A burette clamp's jaw has two levers on one 6.95 mm post, and this is the upper one, 60,000 a year. Take the pivot axis and the face it stands on as datum: below that face lies the other lever's hub, 22 mm across with a socket of 9.8 by 2.3 mm, and 5.3 mm above it a 9 mm washer is clamped on the post, leaving 0.3 mm of end play. The lever covers a torsion spring (17.6 mm outside, upper leg 4.8 mm up and 13.2 mm long from the axis, 535 N mm at most), carries a downward rubber sleeve of 5 mm bore at 45.5 mm along and 23.8 mm out with its mouth 5.5 mm below the datum, swings 50 degrees to a 4 mm pin that stands 14.6 mm inboard and 2.5 mm up, and is pinched by a finger about 63 mm from the axis.

The sleeve's mouth lies below the datum while the hub sits above it, so the arm has to step down. I crank it by 3.7 mm just outside the lower hub, with 0.3 mm of air over that hub. A die casting in A380 gives this shape in one shot, with the parting line following the crank.

The hub is a cap 6.7 mm high with a 1.2 mm roof over the spring. A flared slot in its lug takes the upper leg from below, and the lug's flank meets the pin.

The bore is reamed to 7 mm and runs 7 mm long, from a recess in the top down through a 9.5 mm spigot. The spigot centres the lever in the socket while the pair is still off its post. The 10 mm recess lets the washer sit below the hub's top, and its floor is 5 mm up, which gives the 0.3 mm of play.

CAD program (build123d, mm):

```python
"""Outer lever."""

from functools import cache
from math import asin, copysign, cos, degrees, radians
from build123d import *

DRAFT, CORE_DRAFT, PIN_DRAFT = 1.5, 3, 1  # outside walls, pockets, posts and ribs
EDGE, ROOT_R = 0.5, 0.8  # outside edges, inside corners
REAR = 27
TIP_FRONT = 21.5
POST_D, POST_L = 5.6, 12.5  # posts under the sleeves
HUB_D, ARM_T, TAB_T, STEM_ANGLE = 22, 3.4, 7.3, 48
JAW_X, JAW_Y, JAW_D = 45.5, 23.8, 10.2
LEVER = [(6.1, -5.5, 0), (25.2, 16.2, 1.5), (51, 18.5, 5.3), (51, 29.6, 5.2), (43.4, 29.6, 1.8), (44, 47, 5),
         (54, 54.2, 0.8), (52.9, 55.8, 0.8), (40.2, 47, 9), (39.4, 25.2, 12), (22, 24, 1.2), (0.6, -0.5, 0)]  # x, y, corner radius
TAB_RAMP, CRANK_UNDER, CRANK_OVER = (50.5, 55.5), (11.8, 18), (12.8, 20)  # along the stem
CAP_H = 7
HUB_R = 1
HUB_GAP = 0.3
RECESS_D = 10
RECESS_Z = 5
LUG_ANGLE, LUG_REACH, LUG_ROOT, LUG_TIP = 69.5, 15.2, 3.7, 2.4  # angle from the stop pin; half widths
CUP_D = 18.8
ARBOR_D = 12.4
CAP_ROOF = 5.8
BORE_D = 7
BORE_MOUTH = 7.6
SPIGOT_D = 9.5
SPIGOT_L = 2
SLOT_W, SLOT_FLARE, SLOT_END = 2.1, 1.5, 13.8  # takes a leg of the spring
COIL_D = 16
LEG_R = 3.2
CRANK = ARM_T + HUB_GAP
STEM = Plane.XZ.rotated((0, 0, STEM_ANGLE))
LUG_PLACE = Rot(Z=-90 - LUG_ANGLE)
LEG_LEAD = degrees(asin(LEG_R / (COIL_D / 2 + LEG_R)))  # from a leg to the end of the coil
LEG_KNEE = (COIL_D / 2 + LEG_R) * cos(radians(LEG_LEAD))  # where a leg's straight begins


def outline(corners, plane=Plane.XY):
    """A face through corners (u, v, radius)."""
    with BuildLine() as line:
        FilletPolyline([c[:2] for c in corners], radius=[c[2] for c in corners], close=True)
    return plane * Face(line.wire())


def drafted(face, start, end, angle):
    """A prism on a plan face, from height start to height end, that narrows on its way."""
    with BuildPart() as prism:
        extrude(Pos(Z=start) * face, abs(end - start), dir=(0, 0, end - start))
        draft(prism.faces().filter_by(lambda f: abs(f.normal_at().Z) < 0.5), Plane((0, 0, start), z_dir=(0, 0, end - start)), angle)
    return prism.part


def peg(d, start, end, angle):
    """A round post or core pin, d across at its root."""
    return drafted(Face(Wire.make_circle(d / 2)), start, end, angle)


def across(corners, plane, reach=150):
    """A side profile, drawn out both ways from its plane."""
    return Solid.extrude(Pos(-plane.z_dir * reach) * outline(corners, plane), plane.z_dir * 2 * reach)


def rim_of(part, way):
    """The edges between a part's side walls and its faces that look up (1) or down (-1)."""
    walls = part.faces().filter_by(lambda f: abs(f.normal_at().Z) < 0.2).edges()
    return [e for e in part.faces().filter_by(lambda f: way * f.normal_at().Z > 0.2).edges() if e in walls]


def sleeve_post(top):
    with BuildPart() as post:
        add(peg(POST_D, top, top - POST_L, PIN_DRAFT))
        fillet(post.edges().sort_by(Axis.Z)[0], 1)
    return post.part


def arm_back(rise):
    """The arm's rear face along the stem; its root is cranked up by rise."""
    root = [(-90, rise, 0), (CRANK_OVER[0], rise, 3), (CRANK_OVER[1], 0, 3)] if rise else [(-90, 0, 0)]
    return [*root, (150, 0, 0)]


def arm(rise):
    """Stem, jaw post and finger tab."""
    under = [(CRANK_UNDER[1], -ARM_T, 2), (CRANK_UNDER[0], HUB_GAP, 0), (-90, HUB_GAP, 0)] if rise else [(-90, -ARM_T, 0)]
    side = [*arm_back(rise), (150, -TAB_T, 0), (TAB_RAMP[1], -TAB_T, 3), (TAB_RAMP[0], -ARM_T, 3), *under]
    with BuildPart() as part:
        add(Pos(Z=rise) * drafted(outline(LEVER), 0, -rise - TAB_T - 1, PIN_DRAFT))
        add(across(side, STEM), mode=Mode.INTERSECT)
        fillet([e for e in rim_of(part, 1) if STEM.to_local_coords(e.center()).X > 1], EDGE)
        with Locations((JAW_X, JAW_Y)):
            add(peg(JAW_D, -1, TIP_FRONT - REAR, DRAFT))
            add(sleeve_post(TIP_FRONT - REAR))
    return part.part


def hub_plan():
    """The round hub and its stop lug."""
    lug = [(CUP_D / 2 - 1, -LUG_ROOT, 0), (LUG_REACH, -LUG_TIP, HUB_R + 0.2), (LUG_REACH, LUG_TIP, HUB_R + 0.2), (CUP_D / 2 - 1, LUG_ROOT, 0)]
    with BuildSketch() as plan:
        Circle(HUB_D / 2)
        add(outline(lug))
        fillet(plan.vertices().filter_by(lambda v: abs(Vector(v).length - HUB_D / 2) < 0.01), ROOT_R)
    return LUG_PLACE * plan.face()


def cup(mouth, bottom):
    """The spring's room round its arbor, and the flared slot for its leg."""
    flank = [(COIL_D / 2, SLOT_W / 2 + SLOT_FLARE, 0), (LEG_KNEE, SLOT_W / 2, 0), (SLOT_END, SLOT_W / 2, 0.7)]
    slot = flank + [(u, -v, r) for u, v, r in reversed(flank)]
    with BuildPart() as room:
        add(peg(CUP_D, mouth, bottom, CORE_DRAFT))
        add(drafted(LUG_PLACE * outline(slot[::-1]), mouth, bottom, DRAFT))
        add(peg(ARBOR_D, bottom, mouth, DRAFT), mode=Mode.SUBTRACT)
        fillet(rim_of(room, copysign(1, bottom - mouth)), EDGE)
    return room.part


@cache
def outer_casting():
    with BuildPart() as lever:
        for end in (HUB_GAP, CAP_H):
            add(drafted(hub_plan(), CRANK - EDGE, end, DRAFT))
        fillet(rim_of(lever, 1), HUB_R)
        add(arm(CRANK))
        add(cup(HUB_GAP, CAP_ROOF), mode=Mode.SUBTRACT)
        add(peg(ARBOR_D, CAP_ROOF, 0, DRAFT))
        add(peg(SPIGOT_D, 0, -SPIGOT_L, CORE_DRAFT))
        fillet(lever.faces().sort_by_distance((0, 0, -SPIGOT_L))[0].edges(), EDGE)
        add(peg(RECESS_D, CAP_H, RECESS_Z, CORE_DRAFT), mode=Mode.SUBTRACT)
    return lever.part.mirror(Plane.YZ)


casting = outer_casting()
mouth = -SPIGOT_L

with BuildPart() as lever:
    add(casting)
    with Locations(Pos(Z=mouth) * Rot(X=180)):
        CounterSinkHole(BORE_D / 2, BORE_MOUTH / 2, counter_sink_angle=90)

result = lever.part
```
